Our frame uses 25 mm square stainless tube with a 1.5 mm wall. In nine places on each machine an M6 thread clamps right across such a tube, with up to 6 kN, and the walls would cave in. Please design the piece that takes this force inside the tube.

The tube will be drilled to suit you. Other parts sit flat on both its faces, so nothing may stand proud. The piece has to stay in place when the fastener is taken out for repairs, and water must not sit around it. Yearly need: 2,700.

A short tube around the bolt carries the clamp force from face to face. It is 25 mm long, the same as the frame tube, and is welded in at both ends and dressed flush. That also holds it when the bolt is out, and closes the joint to water.

The bore is 7 mm, which clears an M6 thread with some error in the drilling. With a 1.5 mm wall the outside diameter is 10 mm and the section 40 mm². At 6 kN that is 150 MPa, below the 210 MPa yield of 304. A 1 mm wall has only 25 mm² and would reach 239 MPa.

The same 304 as the frame welds without trouble and does not corrode against it. The piece is simply sawn from tube.

CAD program (CadQuery, mm):

```python
"""Upright sleeve."""

import cadquery as cq

TUBE = 25
SLEEVE_D = 10
SLEEVE_WALL = 1.5


def ring(d, bore, length):
    return cq.Workplane("XY").circle(d / 2).circle(bore / 2).extrude(length)


length = TUBE

result = ring(SLEEVE_D, SLEEVE_D - 2 * SLEEVE_WALL, length)
```
